Power and flight rate on a toy controller are each set by a small slide switch under the top cover, and a finger needs something to push. Taking the switch's top face as zero, its lever is 1.5 mm square and 3 mm high and travels 2 mm. The cover lies from 3.4 to 4.9 mm, sunk to 4.4 mm round the power switch's window, with a window 7.6 × 4.7 mm that opens to 8.2 × 5.3 mm on its underside, centred on the travel. The window must stay closed at both ends of travel, and the piece must not lift out through it. With two in each controller, 400,000 are made a year.

The knob, 4.6 × 4 mm, leaves 0.5 mm spare at each end of the window after the 2 mm travel, so the switch's own detent decides the positions. It stands 1 mm above the cover, or 1.5 mm above the sunk face at the power switch, with three V-grooves across the push for grip.

A flange of 10.6 × 6.2 mm runs 0.3 mm under the cover. With the slider 1 mm off centre it still reaches 4.3 mm on the short side, past the window's 4.1 mm, so no gap opens and the piece is trapped.

The foot has a 1.46 mm square socket that presses on the 1.5 mm lever, with 1.1 mm walls and a chamfered mouth to start it. A tapered hollow above the socket keeps the knob from becoming a solid block. Injection-moulded ABS is stiff enough for the press fit, and the flange makes a natural parting line.

CAD program (CadQuery, mm):

```python
"""Slider. Origin at its foot, which is pressed on the switch's lever and sits 0.05 mm above the switch's top face."""

import cadquery as cq

DRAFT = 1
ROOT_ROUND = 0.4
BOWL_H = 46
SEAM_Z = BOWL_H - 2  # foot of the controller's cover, above the underside of the bowl that it sits in
DECK_H = 5.5
WALL = 1.5
DECK_Z = SEAM_Z + DECK_H
TX_TOP = SEAM_Z - 3
SWITCH = (8.6, 3.7, 3.6)
SWITCH_LEVER = (1.5, 3)
KNOB, KNOB_PROUD, KNOB_RIBS, KNOB_PITCH = (4.6, 4), 1, 4, 1.15
SLIDER_FLANGE, SLIDER_PLAY = (10.6, 6.2, 1.2), 0.3
GRIP = 0.04  # interference of the press fits


def rounded(width, height, radius):
    return cq.Sketch().rect(width, height).vertices().fillet(radius)


def at_height(z):
    return cq.Workplane("XY").workplane(offset=z)


SLIDER_SEAT = TX_TOP + SWITCH[2] + 0.05
FLANGE_TOP = DECK_Z - WALL - SLIDER_PLAY - SLIDER_SEAT
FLANGE_FOOT = FLANGE_TOP - SLIDER_FLANGE[2]

top, socket = DECK_Z + KNOB_PROUD - SLIDER_SEAT, SWITCH_LEVER[0] - GRIP

slider = at_height(FLANGE_FOOT).placeSketch(rounded(*SLIDER_FLANGE[:2], 0.8)).extrude(SLIDER_FLANGE[2])
knob = at_height(FLANGE_TOP).placeSketch(rounded(*KNOB, 0.3)).extrude(top - FLANGE_TOP, taper=DRAFT)
for k in range(1, KNOB_RIBS):
    x = (k - KNOB_RIBS / 2) * KNOB_PITCH
    groove = (
        cq.Workplane("XZ")
        .polyline([(x - 0.35, top), (x, top - 0.35), (x + 0.35, top)])
        .close()
        .extrude(KNOB[1], both=True)
    )
    knob = knob.cut(groove)
stem = at_height(0).placeSketch(rounded(socket + 2.2, socket + 2.2, 0.5)).extrude(FLANGE_FOOT, taper=-DRAFT)
slider = slider.union(knob).union(stem)

# roots of the knob and the stem on the flange
slider = slider.edges(
    cq.selectors.BoxSelector((-2.5, -2.5, FLANGE_FOOT - 0.05), (2.5, 2.5, FLANGE_TOP + 0.05), boundingbox=True)
).fillet(ROOT_ROUND / 2)

slider = slider.cut(at_height(0).rect(socket, socket).extrude(SWITCH_LEVER[1]))
slider = slider.cut(
    at_height(SWITCH_LEVER[1]).rect(socket, socket).extrude(top - 1.6 - SWITCH_LEVER[1], taper=5)
)
slider = slider.edges(
    cq.selectors.BoxSelector((-1, -1, -0.1), (1, 1, 0.1), boundingbox=True)
).chamfer(0.3)

result = slider
```
